This is the cylinder of a hand fuel pump, and it also carries the pump in a 16.2 mm panel hole. From the end where the piston enters, a front nut (M16 x 0.75) bears on that end and is threaded from 2 to 11 mm, the wall to be clamped starts at 11 mm and is 1 to 45 mm thick with a 4.5 mm nut behind it, and the head's socket runs from 93 to 105 mm, tapped M16 x 0.75 to 103.8 mm and then plain at 15.25 mm. A 12.64 mm piston with two 9.25 x 1.78 mm O-rings in 9.8 mm grooves works with its nose between 50 and 105 mm, with diesel at up to 2 MPa, 16 N m of bending at the wall and 20,000 strokes of life; we need 10,000 barrels a year.

Outside, the panel hole leaves 16 mm; inside, the rings want a smooth bore that squeezes them properly. A 12.7 mm bore gives 19% squeeze before stretch and leaves 1.2 mm of wall under the thread. There 2 MPa makes about 11 MPa of hoop stress, and 16 N m of bending about 95 MPa.

I use 16 x 2 mm C360 brass tube, so little metal is cut away. It is reamed through, threaded at both ends and honed last to Ra 0.4 for the rings.

The front thread is 70 mm long, since the rear nut must reach 60.5 mm on the thickest wall. The mouth opens to 13.5 mm over 1.5 mm, wider than the 13.4 mm rings as fitted, so they slide in without being cut. At the head's end a plain 15 mm spigot, 4 mm long, passes the untapped part of the socket and lets the barrel bottom.

The part in CadQuery (millimetres):

```python
"""Barrel. z = 0 is the end in the face nut, with the lead-in for the O-rings."""

import cadquery as cq

BARREL_D = 16
BARREL_L = 105
BARREL_CHAMFER = 0.5
BORE, LEAD_IN_D, LEAD_IN_L = 12.7, 13.5, 1.5
SPIGOT_D, SPIGOT_L = 15, 4  # bottoms in the head, past the tap's lead


def half_section(*corners):
    """The sketch of a round piece, from corners (diameter, z)."""
    return cq.Workplane("XZ").polyline([(d / 2, z) for d, z in corners]).close()


shoulder = BARREL_L - SPIGOT_L
barrel = half_section(
    (LEAD_IN_D, 0), (BARREL_D - 2 * BARREL_CHAMFER, 0), (BARREL_D, BARREL_CHAMFER),
    (BARREL_D, shoulder - BARREL_CHAMFER), (SPIGOT_D, shoulder),
    (SPIGOT_D, BARREL_L), (BORE, BARREL_L), (BORE, LEAD_IN_L),
).revolve(360, (0, 0, 0), (0, 1, 0))

result = barrel
```
